Please close the rear of a robot joint's drive. The cap also holds the free end of the cable tube, which turns slowly inside, and it must not chafe the lines that come out there.

From the encoder reader's rear face, going rearward:
- The reader is Ø112 and has a Ø96 spigot, 1.7 high. Three M3 screws on Ø104 pass through cap and reader into the brake.
- An encoder ring, Ø70, turns between 2 and 7.
- The tube's bearing, 35 × 44 × 5, lies from 8 to 13. The tube ends at 13 and has a 32 mm bore.

A plug socket for the motor's leads sits on the outside, on two M3 screws at (26, 19) and (26, 45) from the axis, seen from the reader, with one of the three long screws at 0°.

Loads are only cable drag and the pull on the plug. Three joints per robot take it, so 450 a year.

All the work is round one axis, so I turn the cap from 6061 bar and drill it afterwards. The bearing's seat and the bore that fits the reader's spigot face the same way and are cut in one clamping, which keeps the cable tube central in the drive.

The Ø96 bore is 7.5 deep and leaves 0.5 mm behind the encoder ring. Next comes the bearing's seat, 0.02 under 44 for a light press, with a small shoulder at 13.

Behind that, 4.5 mm of metal forms the mouth, 0.5 mm clear of the turning tube. It has the tube's own 32 mm bore, so the lines meet no step, and a 3 mm chamfer where they bend away. Sharp edges here would chafe the lines as the tube turns, so the chamfer's two edges have a 1 mm radius, and the mouth's front edge, at 13.5, one of 0.5 mm.

The outside is Ø112, flush with the reader, and the cap is 18 thick. That gives the socket's two M3 threads 7.5 mm of depth.

The part in FreeCAD (millimetres):

```python
"""Arm end cap."""

from math import cos, radians, sin, tan
import FreeCAD as App
import Part
from FreeCAD import Vector

FIT = 0.04
BRAKE_PCD = 104
TUBE = (37, 32)
TUBE_BEARING = (35, 44, 5)
BEARING_PRESS = 0.02
CAP_BEARING = 8
CAP_LIP = 5
MOUTH_ROUNDS = (1, 1, 0.5)  # radii on the edges of an end cap's mouth, from the rear
LEAD_SOCKET_AT = (26, 32)
LEAD_SOCKET_SCREWS = [(LEAD_SOCKET_AT[0], LEAD_SOCKET_AT[1] + side * 13) for side in (-1, 1)]
CAP, CAP_PILOT = BRAKE_PCD + 8, BRAKE_PCD - 8
PITCH = {3: 0.5, 4: 0.7, 5: 0.8, 6: 1, 8: 1.25, 10: 1.5, 12: 1.75, 16: 2}
CLEAR = {3: 3.4, 4: 4.5, 5: 5.5, 6: 6.6, 8: 9, 10: 11, 12: 13.5, 16: 17.5}
TAP_DRILL = {3: 2.5, 4: 3.3, 5: 4.2, 6: 5, 8: 6.8, 10: 8.5, 12: 10.2, 16: 14}
POINT = 140  # drills' point angle


def circle_of(pcd, n, start=0):
    return [(pcd / 2 * cos(a), pcd / 2 * sin(a)) for a in (radians(start + 360 * k / n) for k in range(n))]


def turned(profile):
    """Revolves (radius, z) points about the z axis."""
    points = [Vector(r, 0, z) for r, z in profile]
    face = Part.Face(Part.makePolygon(points + points[:1]))
    return face.revolve(Vector(0, 0, 0), Vector(0, 0, 1), 360)


def tapped(m, depth, at, z):
    """Tools for tapped holes that go up from z and end in the drill's point."""
    tools = []
    r = TAP_DRILL[m] / 2
    drilled = depth + 2.5 * PITCH[m]
    point = r / tan(radians(POINT / 2))
    for x, y in at:
        tools.append(Part.makeCylinder(m / 2, depth + 1, Vector(x, y, z - 1)))
        tools.append(Part.makeCylinder(r, drilled + 1, Vector(x, y, z - 1)))
        tools.append(Part.makeCone(r, 0, point, Vector(x, y, z + drilled)))
    return tools


def end_cap_profiles():
    """Seats on the reader at z = 0. Its bearing carries the cable tube's free end, and its mouth guides the lines."""
    r, pilot, seat, mouth = CAP / 2, (CAP_PILOT + FIT) / 2, (TUBE_BEARING[1] - BEARING_PRESS) / 2, TUBE[1] / 2
    room, stop = 0.5 - CAP_BEARING, -CAP_BEARING - TUBE_BEARING[2]
    end = stop - CAP_LIP
    return ([(r - 1, end), (r, end + 1), (r, -0.5), (r - 0.5, 0)],
            [(mouth + 3, end), (mouth, end + 3), (mouth, stop - 0.5), (seat - 1.2, stop - 0.5), (seat - 1.2, stop), (seat, stop), (seat, room - 0.3), (seat + 0.3, room), (pilot, room), (pilot, -0.5), (pilot + 0.5, 0)])


def make_arm_end_cap():
    outside, inside = end_cap_profiles()
    end = outside[0][1]
    cap = turned(outside + inside[::-1])
    for (r, z), size in zip(inside, MOUTH_ROUNDS):  # the lines rub on these edges as the tube turns
        edges = [e for e in cap.Edges if isinstance(e.Curve, Part.Circle)
                 and abs(e.Curve.Radius - r) + abs(e.Curve.Center.z - z) < 0.01]
        cap = cap.makeFillet(size, edges)
    tools = [Part.makeCylinder(CLEAR[3] / 2, 2 - end, Vector(x, y, end - 1)) for x, y in circle_of(BRAKE_PCD, 3)]
    tools += tapped(3, 7.5, LEAD_SOCKET_SCREWS, end)
    for tool in tools:
        cap = cap.cut(tool)
    return cap


result = make_arm_end_cap()
Part.show(result)
```
